Wipe chips and coolant off a steel rail as a carriage runs along it: that is the job of this seal, one at each end, 400,000 a year.

Datum: x from the rail's centre, z from the carriage's underside, y from the end cap's face; mm.
- Rail: 20 wide, top z 12.9, waist 14.6, flaring at 45° below z 1.6. Its grooves take 4 mm balls at x ±10, z 5.9 and 12.5.
- Cap face: 42.6 × 24.3.
- Backing: a steel U, 0.6 thick, at y 0, clear of the rail by 2. It has four hollow dimples with 2.2 holes to lock the seal.
- Two M2.5 screws, heads 5 across, at x ±18.5, z 9.2, must clamp bare steel.
- Port at x 0, z 19.4: either a plug with an 8.5 head, sealing on the soft face at y 1.2, or a 7 mm countersunk screw, bearing on the steel.
- A second wiper may be added outside and needs locating.
- Oil, -10 to 80 °C.

The lip must follow the rail's whole outline yet stay fixed to a stiff plate, so the seal is moulded in TPU over the steel, through the dimples' holes.

It is 3 mm thick. The opening narrows at 12° toward the outer face, where the lip is 0.2 mm tight on the rail and 0.3 mm in the middle of the grooves. A groove 0.8 mm wide and 2 mm deep behind the 0.9 mm lip lets it flex.

The screw seats are 5.3 mm wide, cut down to the steel and open to the sides, so the screws clamp no elastomer. A 10 mm notch round the port leaves 0.6 mm of TPU on the steel for the plug's head to seal on. The 6.8 mm hole there bares the steel's rim for the countersunk screw and is 0.1 mm a side tight round its head.

Two studs, 2.4 mm across and 0.8 mm high, locate a second wiper.

CAD program (FreeCAD, mm):

```python
"""End seal, drawn lying on the cap's face: y here is the brief's z, up from the carriage's underside, and z here is the brief's y, outward from the cap."""

import FreeCAD as App
import Part
from FreeCAD import Vector
from math import atan2, cos, degrees, radians, sin, tan

RAIL_W, RAIL_H, RAIL_WAIST, RAIL_GAP = 20, 17.5, 14.6, 4.6
RAIL_TOP = RAIL_H - RAIL_GAP
RAIL_FLARE_Z = 1.6  # the waist widens to the foot from here
BALL_D = 4
RACE_D = 4.16
PRELOAD = 0.006  # each body is measured, and filled with the ball gauge that is nearest to this tight on the rail: 5 to 7% of the rating
ROW_X, ROW_DZ, MID_Z, CONTACT_ANGLE = 10, 3.3, 9.2, 45
LOOPS = [(side, level) for side in (1, -1) for level in (1, -1)]
BODY_TOP = 30 - RAIL_GAP
SCREW_X = 18.5
SCREW_HOLE_D = 2.7
CAP_W = 42.6
CAP_H = 24.3
CAP_CHAMFER = 0.7
PORT_D = 6
PORT_Z = BODY_TOP - 6
PLAY = 0.1
SEAL_T, SEAL_BACK, SEAL_BEVEL = 3, 1.2, 0.6
LIP_W, LIP_GROOVE_W = 0.9, 0.8
LIP_GROOVE_DEPTH, LIP_ANGLE, LIP_SQUEEZE = 2, 12, 0.2  # about 1.3 N of drag on the rail
BULGE_R, BULGE_SHIFT = 1.8, 0.35  # the lip is 0.1 tighter in the middle of the rail's grooves
NOTCH_W, SEAT_W = 10, 5.3
STUD_D, STUD_H, STUD_X, STUD_Z = 2.4, 0.8, 15.2, 14.4
CORE_T, CORE_INSET, CORE_R, CORE_X, CORE_Z, CORE_BEVEL = 0.6, 0.55, 1.5, 12.3, 15, 2.6  # steel core
KEY_D, DIMPLE_D, DIMPLE_H = 2.2, 3.5, 0.7  # the seal runs through holes in the core's dimples and forms rivet heads behind them
KEYS = [(side * x, z) for side in (1, -1) for x, z in ((16.2, 4.2), (12, 19.4))]  # over the cap's pockets, so that the core lies flat on the cap
FLUSH_HEAD_D = 7
SET_OFF = [(RACE_D - BALL_D + PRELOAD) / 2 * f(radians(CONTACT_ANGLE)) for f in (cos, sin)]
RAIL_GROOVES = [(side * (ROW_X + SET_OFF[0]), MID_Z + level * (ROW_DZ + SET_OFF[1])) for side, level in LOOPS]
SCREWS = [(SCREW_X, MID_Z), (-SCREW_X, MID_Z)]
UP = Vector(0, 0, 1)


def both_sides(right):
    """Corners of a symmetric outline, from those on its right."""
    return [Vector(x, z, 0) for x, z in right] + [Vector(-x, z, 0) for x, z in reversed(right)]


def polygon(corners):
    return Part.Face(Part.makePolygon(corners + corners[:1]))


def cylinders(places, d, height, base=0):
    return [Part.makeCylinder(d / 2, height, Vector(x, z, base)) for x, z in places]


def slot(start, end, width, base, height):
    """Slot with its round ends centred on start and end."""
    along = (end - start).normalize() * (width / 2)
    across = UP.cross(along)
    edges = [
        Part.LineSegment(start - across, end - across).toShape(),
        Part.Arc(end - across, end + along, end + across).toShape(),
        Part.LineSegment(end + across, start + across).toShape(),
        Part.Arc(start + across, start - along, start - across).toShape(),
    ]
    return Part.Face(Part.Wire(edges)).extrude(UP * height).translated(UP * base)


def inward(start, end):
    """Normal of one side of a counterclockwise outline."""
    return UP.cross(end - start).normalize()


def neighbours(corners):
    return list(zip(corners[-1:] + corners[:-1], corners, corners[1:] + corners[:1]))


def grow(corners, play):
    """Moves the sides of a counterclockwise outline out by play, with sharp corners."""
    grown = []
    for before, corner, after in neighbours(corners):
        a, b = inward(before, corner), inward(corner, after)
        grown.append(corner - (a + b) * (play / (1 + a.dot(b))))
    return grown


def tapered(corners, height, taper):
    """Prism on a counterclockwise outline that narrows upward, conical round the outline's re-entrant corners."""
    draft = height * tan(radians(taper))
    waste = []
    for before, corner, after in neighbours(corners):
        a, b = inward(before, corner), inward(corner, after)
        top = corner + UP * height
        waste.append(polygon([corner, top, top + b * draft]).extrude(after - corner))
        if a.cross(b).z < -1e-6:
            cone = Part.makeCone(0, draft, height, corner, UP, degrees(a.getAngle(b)))
            waste.append(cone.rotated(corner, UP, degrees(atan2(b.y, b.x))))
    return polygon(corners).extrude(UP * height).cut(waste)


def rail_outline():
    """Size 20 profile rail, without its grooves."""
    waist, half = RAIL_WAIST / 2, RAIL_W / 2
    bevel = 1.5  # from the waist's width into each groove
    upper, lower = RAIL_TOP - bevel, 2 * MID_Z - RAIL_TOP + bevel
    return both_sides(
        [(half, -RAIL_GAP), (half, RAIL_FLARE_Z - half + waist), (waist, RAIL_FLARE_Z), (waist, lower - bevel),
         (waist + bevel, lower), (half, lower), (half, upper), (waist + bevel, upper), (waist, RAIL_TOP)]
    )


def rail_section(play):
    """Section of the size 20 profile rail, grown by play."""
    rail = polygon(rail_outline()).cut(cylinders(RAIL_GROOVES, RACE_D, 2, -1)).Faces[0]
    return rail.makeOffset2D(play)


def cap_outline():
    x = CAP_W / 2
    return both_sides([(x - CAP_CHAMFER, 0), (x, CAP_CHAMFER), (x, CAP_H - CAP_CHAMFER), (x - CAP_CHAMFER, CAP_H)])


def core_outline():
    x, top = CAP_W / 2 - CORE_INSET, CAP_H - CORE_INSET
    return both_sides(
        [(CORE_X - CORE_BEVEL, CORE_Z), (CORE_X, CORE_Z - CORE_BEVEL), (CORE_X, CORE_INSET), (x, CORE_INSET), (x, top)]
    )


CORE_HOLES = [(SCREW_HOLE_D, SCREWS), (PORT_D + 2 * PLAY, [(0, PORT_Z)])]


def make_seal_core():  # stiffens the end seal and takes the screws' force
    core = polygon(core_outline()).extrude(UP * CORE_T)
    core = core.makeFillet(CORE_R, [e for e in core.Edges if e.BoundBox.ZLength > CORE_T / 2])
    for d, places in CORE_HOLES:
        core = core.cut(cylinders(places, d, CORE_T))
    # dimples, hollow toward the cap
    dimples = [Part.makeCone(DIMPLE_D / 2 + DIMPLE_H, DIMPLE_D / 2, DIMPLE_H, Vector(x, z, 0)) for x, z in KEYS]
    core = core.fuse([dimple.translated(UP * CORE_T) for dimple in dimples]).cut(dimples)
    return core.cut(cylinders(KEYS, KEY_D, SEAL_T)).removeSplitter()


def seal_opening():
    """Narrows from the cap to the lip, which is tight on the rail."""
    draft = SEAL_T * tan(radians(LIP_ANGLE))
    play = draft - LIP_SQUEEZE
    bulges = [(side * (ROW_X - BULGE_SHIFT), MID_Z + level * (ROW_DZ - BULGE_SHIFT)) for side, level in LOOPS]
    cones = [
        Part.makeCone(r - draft, r, SEAL_T, Vector(x, z, 0))
        for r, places in ((RACE_D / 2 + LIP_SQUEEZE, RAIL_GROOVES), (BULGE_R, bulges))
        for x, z in places
    ]
    return tapered(grow(rail_outline(), play), SEAL_T, LIP_ANGLE).cut(cones)


seal = tapered(cap_outline(), SEAL_T, 3)
rim = [e for e in seal.Edges if e.CenterOfMass.z > SEAL_T - 0.01 and e.CenterOfMass.y > 1]
seal = seal.makeChamfer(SEAL_BEVEL, rim).cut(seal_opening())

# groove that lets the lip flex
groove = (
    rail_section(LIP_W + LIP_GROOVE_W)
    .extrude(UP * LIP_GROOVE_DEPTH)
    .cut(rail_section(LIP_W).extrude(UP * LIP_GROOVE_DEPTH))
    .translated(UP * (SEAL_T - LIP_GROOVE_DEPTH))
)
seal = seal.cut(groove)

# notch for the plug
notch = slot(Vector(0, PORT_Z, 0), Vector(0, PORT_Z + NOTCH_W, 0), NOTCH_W, SEAL_BACK, SEAL_T - SEAL_BACK)
seal = seal.cut(notch)

# the screws bear on the bare core
seats = [
    slot(Vector(side * SCREW_X, MID_Z, 0), Vector(side * (SCREW_X + SEAT_W), MID_Z, 0), SEAT_W, CORE_T, SEAL_T - CORE_T)
    for side in (1, -1)
]
seal = seal.cut(seats).cut(make_seal_core())

seal = seal.cut(cylinders(SCREWS, SCREW_HOLE_D, SEAL_T))
# bares the rim of the core's hole, and is tight round the blanking screw's head
seal = seal.cut(cylinders([(0, PORT_Z)], FLUSH_HEAD_D - 2 * PLAY, SEAL_T))

# locate a second seal or a scraper
studs = []
for stud in cylinders([(STUD_X, STUD_Z), (-STUD_X, STUD_Z)], STUD_D, STUD_H, SEAL_T):
    top = [e for e in stud.Edges if e.CenterOfMass.z > SEAL_T + STUD_H - 0.01]
    studs.append(stud.makeFillet(STUD_H - 0.1, top))
seal = seal.fuse(studs).removeSplitter()

result = seal
Part.show(result)
```
